- Body of a robot's second wrist joint, holding gear, motor and electronics. Datum: where the joint's axis (z) meets the side port's axis (x).
- Gear: 80 mm across, 26.5 long, from z = -54 to -27.5, with a 2 mm shield behind it. Twelve M3 x 25 screws on a 74 mm circle pass through both, with their heads at z = -44.
- Open end at z = -56. A PTFE ring, 90 mm outside, runs on its turned face.
- Stator: 68 mm across, z = -19.5 to -7.5, bonded in; it must shed heat.
- Rear plate: rests at z = -1 on a 65 mm pilot, six M3 on 74 mm.
- Circuit board, 81.6 mm across, enters from the +z end; its wires leave by the port.
- Lid: closes on a rim that crosses the axis at z = 32 and rises 22° toward the port; its lugs need an 83 mm bore.
- Port: takes a 74 mm spigot with twelve radial M4 threads, seam centre at x = 74.15, band 10 mm wide. A PTFE ring and a rubber one over it lie on the collar's 86 mm outside, and seal the seam and its screws.
- 56 N m peak from the motor, and up to 117 N m for a moment when the brake catches; IP54; 3,000 yearly.

A T-shaped body with a wide wire room behind a narrower port opening suits a casting. I use A356 in a gravity die, with a sand core for the 81 mm room behind the 74 mm collar bore.

The barrel is 90 mm outside, so the gear's bore keeps 5 mm of wall. Round the stator the metal stays 11 mm thick, to hold it round and lead its heat away. All the gear and motor bores step down from the open end and are turned in one line. The port room breaks into the barrel only above the rear plate's seat, so it leaves the motor's sleeve whole.

The port is 0.4 mm slimmer than the barrel, which lets a 10 mm blend run all round. Its collar has a 6 mm wall, with ten counterbored and two countersunk holes, and a drilled dot for lining up. Powder coat protects the outside, but stays off the open end's turned face, where the PTFE ring runs.

The model, in CadQuery:

```python
"""Long port housing."""

from math import radians, tan
import cadquery as cq

WRIST_SIDE = 174.15
FOREARM_SIDE = 39

# The joint's axis is z, with the lid toward +z and the output toward -z; the side port points along +x.
r = 45  # barrel and port
nose = 56  # from the port's axis to the output end
band = 10  # width of a seam
port = WRIST_SIDE - FOREARM_SIDE - nose - band  # from the joint's axis to the port's shoulder
blend = 10
rim = 32  # height of the sloping rim on the axis
rim_slope = 22
post_r = 37  # circle of the lid screws
wall = 3.5
end_wall = 3.5  # of the port, under its neck or collar
gear_r = 40
gear_set = 2  # how far the gear lies inside the nose
gear_h = 26.5  # from the output ring's face to the back of the brim
race_h = 14  # of the gear's outer ring
brim = 2.5
shield = 2
gear_screws = (3, 25, 37, 12)  # thread, length, circle radius, count
stator_r = 34
end_turn = 4.5  # how far the windings stand over the stack, at the leads' end
seat = -1  # face that the rear plate lies on

shield_z = gear_set - nose + gear_h
race_z = shield_z - brim - race_h
shoulder_z = shield_z + shield
stack_top = seat - 2 - end_turn
seam_x = port + band / 2
seat_r = r - 2  # what the wear ring and flat ring lie on
spigot_r = r - 8

LEAD = 0.5
PORT_STEP = 0.2  # the port is this much slimmer than the barrel, so that the blend runs all round
SEAT_SINK, THROAT_EDGE = 1.5, 1.8  # the rear plate's seat under the cast ledge, and the chamfer inside the port
CHEESE_ANGLES, SUNK_ANGLES = range(0, 360, 36), (90, 234)
DOT_ANGLE, DOT_D = 18, 3.3  # collar and spigot each have a drilled dot to line them up by
COLLAR_GAP, SCREW_ROW, CHEESE_SINK, SUNK_SINK = 0.5, -0.25, 3.4, 0.2
SUNK_HEAD, SUNK_EDGE = 7.5, 0.45  # DIN 965 M4
PITCH = {3: 0.5}
CLEAR = {4: 4.5}
UP, DOWN = 1, -1


def slope(angle):
    return tan(radians(angle))


def bore(x, z, way, *corners):
    """A turned hole on the upright axis at x, through corners (radius, depth) from its mouth at z inward."""
    points = [(x + radius, z + way * depth) for radius, depth in corners]
    return cq.Workplane("XZ").polyline(points).close().revolve(360, (x, 0), (x, 1))


def tap(x, z, way, d, depth):
    """A hole with thread d to that depth, and the drill's point beyond it."""
    core = (d - PITCH[d]) / 2
    drilled = depth + 2 * PITCH[d]
    return bore(x, z, way, (0, 0), (d / 2, 0), (d / 2, depth), (core, depth), (core, drilled), (0, drilled + core * slope(20)))


def tee():
    """Barrel and port with their blend, longer than the housing at all three ends."""
    barrel = cq.Workplane(cq.Plane((0, 0, -2 * r), (-1, 0, 0), (0, 0, 1))).circle(r).extrude(4 * r)
    side = cq.Workplane(cq.Plane((0, 0, 0), (0, 0, -1), (1, 0, 0))).circle(r - PORT_STEP).extrude(2.5 * r)
    return barrel.union(side).edges("not(%CIRCLE or %LINE)").fillet(blend)


def port_room():
    """The cored room of the port. It opens into the barrel above the motor, where the wires pass."""
    inner, end, corner = r - wall - 1, port - end_wall, 1.5
    taper = end_wall - wall + THROAT_EDGE  # leads into the throat, which is bored clear of the motor's sleeve
    room = (
        cq.Workplane("XZ")
        .moveTo(0, 0)
        .lineTo(0, -inner)
        .lineTo(end - corner, -inner)
        .tangentArcPoint((end, corner - inner), relative=False)
        .lineTo(end, -spigot_r - THROAT_EDGE)
        .lineTo(end + taper, -spigot_r)
        .lineTo(2.5 * r, -spigot_r)
        .lineTo(2.5 * r, 0)
        .close()
        .revolve(360, (0, 0), (1, 0))
    )
    motor = cq.Workplane(cq.Plane((0, 0, seat - 2 * r), (-1, 0, 0), (0, 0, 1))).circle(r).extrude(2 * r + SEAT_SINK)
    return room.cut(motor)


# Nose, port shoulder and sloping rim
limits = (
    cq.Workplane("XZ")
    .polyline([
        (-r - 10, -nose),
        (port, -nose),
        (port, rim + port * slope(rim_slope)),
        (-r - 10, rim - (r + 10) * slope(rim_slope)),
    ])
    .close()
    .extrude(r + 20, both=True)
)
housing = tee().intersect(limits)

# The turned bores from the nose inward: gear, stator, and the rear plate's pilot
barrel_bore = [
    (0, -nose),
    (gear_r + LEAD, -nose),
    (gear_r, LEAD - nose),
    (gear_r, shoulder_z),
    (stator_r + LEAD, shoulder_z),
    (stator_r, shoulder_z + LEAD),
    (stator_r, stack_top),
    (stator_r - 1.5, stack_top),
    (stator_r - 1.5, seat),
    (r - wall, seat),
    (r - wall, 2 * r),
    (0, 2 * r),
]
housing = housing.cut(
    cq.Workplane("XZ").polyline([(-x, z) for x, z in barrel_bore]).close().revolve(360, (0, 0), (0, 1))
)
housing = housing.cut(port_room())

# Collar for radial screws, on the port's shoulder
collar_end = seam_x + band / 2 - COLLAR_GAP
collar = (
    cq.Workplane("XZ")
    .polyline([
        (port, -spigot_r),
        (port, -seat_r),
        (collar_end, -seat_r),
        (collar_end, -spigot_r - LEAD),
        (collar_end - LEAD, -spigot_r),
    ])
    .close()
    .revolve(360, (0, 0), (1, 0))
)
housing = housing.union(collar)

# Gear screws
m, length, circle_r, count = gear_screws
gear_hole = tap(circle_r, shoulder_z, UP, m, round(race_z + length - shoulder_z + 1.5))
for k in range(count):
    housing = housing.cut(gear_hole.rotate((0, 0, 0), (0, 0, 1), (k + 0.5) * 360 / count))

# Rear plate screws, clear of the posts, and of the power contacts under the board
plate_hole = tap(post_r, seat, DOWN, 3, 7.5)
for angle in (30, 90, 150, 210, 270, 315):
    housing = housing.cut(plate_hole.rotate((0, 0, 0), (0, 0, 1), angle))

# Collar holes
row_x = seam_x + SCREW_ROW
through = seat_r - spigot_r + 0.5
clear_r = CLEAR[4] / 2
head_r = 7.5 / 2
cheese_hole = bore(
    row_x, seat_r, DOWN,
    (0, -1), (head_r, -1), (head_r, CHEESE_SINK), (clear_r, CHEESE_SINK), (clear_r, through), (0, through),
)
for angle in CHEESE_ANGLES:
    housing = housing.cut(cheese_hole.rotate((0, 0, 0), (1, 0, 0), angle))

sink_r = (SUNK_HEAD + 0.5) / 2
sunk = SUNK_SINK + SUNK_EDGE - 0.25  # how far the countersink's edge lies under the face
sunk_hole = bore(
    row_x, seat_r, DOWN,
    (0, -1), (sink_r, -1), (sink_r, sunk), (clear_r, sunk + sink_r - clear_r), (clear_r, through), (0, through),
)
for angle in SUNK_ANGLES:
    housing = housing.cut(sunk_hole.rotate((0, 0, 0), (1, 0, 0), angle))

dot = bore(
    row_x, seat_r + LEAD, DOWN,
    (0, 0), (DOT_D / 2, 0), (DOT_D / 2, 0.8), (0, 0.8 + DOT_D / 2 * slope(31)),
)
housing = housing.cut(dot.rotate((0, 0, 0), (1, 0, 0), DOT_ANGLE))

result = housing
```
